A 36 V distribution board carrying up to 65 A hangs on the outside of a rover's battery box and needs protection from rain and dropped tools. The datum is the board's centre, on the box wall. The board is 150 × 62 mm and its parts reach 24 mm from the wall. Six outlets, 15.6 × 8.2 mm, stand in a row 16 mm below centre, from −55 to 55 mm at 22 mm pitch; their plugs must reach through. The main leads leave the wall between 84 and 124 mm to the right. The wall has screw bosses at −86 and 133 mm, 14 mm below centre. The lid's eave is 34 mm above centre, a motor driver 39 mm below. Two are needed a year.

This is a light cover with no load, so it is a PETG print with 1.6 mm walls, made on its outer face. That face comes out flat around the plug windows. The two ears then stand out 15 mm from the ends, 25.6 mm above the printer's bed, and need supports under them.

It is 27 mm deep inside, 3 mm more than the tallest part. It runs from −77 to 125 mm, so the main leads and their terminals are covered as well as the board. Outside it is 67 mm high, which just fits under the eave.

The six windows are 16.4 × 9 mm, 0.4 mm clear of each outlet all round, so the plug itself nearly fills the opening and a dropped tool stays out. Two corners of each plug are cut by 2.7 mm, though, and a 2 mm rod still passes there; a pulled plug leaves its whole window open. The battery must therefore be isolated before anyone pulls a plug or works here with a thin tool. Between windows 5.6 mm of face remains. Water that gets past the plugs leaves through two notches, 8 mm wide, at the lower corners against the wall. An ear 3 mm thick at each end takes the screw.

CAD program (build123d, mm):

```python
"""Power hood. Closes in the power board and its main leads, under the lid's eave; only the outlets' plugs come through."""

from build123d import *

CLEAR = {2: 2.4, 2.5: 2.9, 3: 3.4, 4: 4.5, 5: 5.5, 6: 6.6, 8: 9}
POWER_BOARD = (150, 62)
HOOD_X, HOOD_DEPTH, HOOD_WALL, HOOD_SCREWS = (-77, 125), 27, 1.6, [(-86, -14), (133, -14)]
POWER_OUT = {name: (-55 + 22 * k, -16) for k, name in enumerate(("left driver", "left steering", "converter", "rear driver", "right steering", "right driver"))}
XT60 = (15.6, 8.2)
UP = (0, 0, 1)
ON_Z = (Align.CENTER, Align.CENTER, Align.MIN)


def block(x0, x1, y0, y1, z0, z1, corner=0, mode=Mode.ADD):
    """A box between two corners, its upright edges rounded."""
    with BuildSketch(Plane.XY.offset(z0)) as plan:
        with Locations(((x0 + x1) / 2, (y0 + y1) / 2)):
            if corner:
                RectangleRounded(abs(x1 - x0), abs(y1 - y0), corner)
            else:
                Rectangle(abs(x1 - x0), abs(y1 - y0))
    extrude(plan.sketch, z1 - z0, mode=mode)


def pocket(x0, x1, y0, y1, z0, z1, corner=0):
    block(x0, x1, y0, y1, z0, z1, corner, Mode.SUBTRACT)


def bosses(points, way, d, length, mode=Mode.ADD):
    with Locations(*[Plane(point, z_dir=way) for point in points]):
        Cylinder(d / 2, length, align=ON_Z, mode=mode)


def holes(points, way, d, depth):
    bosses(points, way, d, depth, Mode.SUBTRACT)


(x0, x1), half, top = HOOD_X, POWER_BOARD[1] / 2 + 1, HOOD_DEPTH + HOOD_WALL
with BuildPart() as hood:
    block(x0 - HOOD_WALL, x1 + HOOD_WALL, -half - HOOD_WALL, half + HOOD_WALL, 0, top, 2)
    for x, y in HOOD_SCREWS:
        block(x - 8, x + 8, y - 7, y + 7, 0, 3, 1)
        holes([(x, y, 0)], UP, CLEAR[3], 3)
    pocket(x0, x1, -half, half, 0, HOOD_DEPTH)
    for x, y in POWER_OUT.values():
        pocket(x - XT60[0] / 2 - 0.4, x + XT60[0] / 2 + 0.4, y - XT60[1] / 2 - 0.4, y + XT60[1] / 2 + 0.4, HOOD_DEPTH, top)
    for x in (x0, x1 - 8):
        pocket(x, x + 8, -half - HOOD_WALL, -half, 0, 2)  # drains

result = hood.part
```
